- Purpose: keep the locating ball bearing of a pump motor seated in its housing, from the motor's side.
- Datum: shaft axis and the bearing's face on that side.
- Bearing: 6306. Only its outer ring, Ø60 to Ø72 mm, may be touched; the rest turns or is thin shield.
- Housing: a Ø102 mm hub that ends 0.5 mm short of the bearing's face. Three M6 screws come through it in Ø6.6 mm holes on Ø88 mm, 120° apart, and reach 9 mm past the face.
- Shaft: Ø40 mm here, 2,880 rpm.
- Room: Ø138 mm, and 15 mm deep before the winding's leads.
- Load: the working thrust of about 770 N points away from this part. It takes pushes toward the motor, as when the impeller is slid onto the shaft.
- Quantity: 3,000 a year, inside a closed motor.

The cap is a plain ring that has to press on the bearing's outer ring and touch nothing that turns. It is sand cast in grey iron and turned in one chucking, so that face and bore are true to each other.

- **Clamping face:** a recess of Ø64 × 3 mm keeps the cap off the bearing's shield and inner ring. A band about 2.9 mm wide is left to press on the outer ring, inside its rounded corner of 1.1 mm. As the hub ends 0.5 mm short, the screws pull the cap onto the bearing and not onto the housing.
- **Bore:** Ø43 mm leaves 1.5 mm all round the turning shaft while the cap sits central, but nothing centres it. The screws' 0.3 mm of play in their holes can bring the gap down to 1.2 mm, which is ample for small errors in the places of the holes. A bore of Ø41 mm would keep only 0.2 mm after the play, and those errors could use it up, so that the cap rubs on the shaft.
- **Thickness:** 9 mm, tapped right through, gives each M6 screw one and a half diameters of thread and needs no nuts inside the motor.
- **Outside:** Ø104 mm leaves 5 mm of iron outside the threads.

CAD program (build123d, mm):

```python
"""Bearing cap. Clamps the outer ring of the locating bearing."""

import math
from build123d import *

DRILL_POINT = math.tan(math.radians(20)) / 2                      # of a 140 degree drill, in diameters
BOLT_ANGLES = (0, 120, 240)
CAP_T = 9
CAP_SCREW_R = 44
CAP_R, CAP_BORE, GREASE_ROOM_R, GREASE_ROOM_L = 52, 43, 32, 3     # the bore clears the shaft by 1.5, as only the screws place the cap
AFT = (1, 0, 0)
UP = (0, 0, 1)


def polar(angle, r, side=0):
    """y and z of a place r from the axis, and side across that radius."""
    a = math.radians(angle)
    return -r * math.sin(a) + side * math.cos(a), r * math.cos(a) + side * math.sin(a)


def outline(points, plane=Plane.XY):
    """A face through corners (u, v) or (u, v, radius)."""
    if sum(a[0] * b[1] - a[1] * b[0] for a, b in zip(points, [*points[1:], points[0]])) < 0:
        points = points[::-1]
    with BuildSketch(plane) as face:
        Polygon(*[p[:2] for p in points], align=None)
        for p in points:
            if len(p) > 2:
                fillet(face.vertices().sort_by_distance((*p[:2], 0))[0], p[2])
    return face.sketch


def turn_x(points, at=(0, 0), mode=Mode.ADD):
    """Revolves corners (x, r) about the line along x through y, z."""
    revolve(outline(points, Plane((0, *at), x_dir=AFT, z_dir=UP)), Axis((0, *at), AFT), mode=mode)


def bore(at, along, d, depth, point=False):
    """A hole from a face, flat-bottomed or ending in the drill's point."""
    mouth = Plane(at, z_dir=along)
    section = outline([(0, 0), (d / 2, 0), (d / 2, depth), (0, depth + DRILL_POINT * d * point)], Plane(at, x_dir=mouth.x_dir, z_dir=-mouth.y_dir))
    revolve(section, Axis(at, along), mode=Mode.SUBTRACT)


CAP_INSIDE = [(0, GREASE_ROOM_R), (GREASE_ROOM_L, GREASE_ROOM_R, 1), (GREASE_ROOM_L, CAP_BORE / 2), (CAP_T, CAP_BORE / 2)]

with BuildPart() as cap:
    turn_x([*CAP_INSIDE, (CAP_T, CAP_R - 0.3, 2), (0, CAP_R)])
    for angle in BOLT_ANGLES:
        bore((0, *polar(angle, CAP_SCREW_R)), AFT, 6, CAP_T)

result = cap.part
```
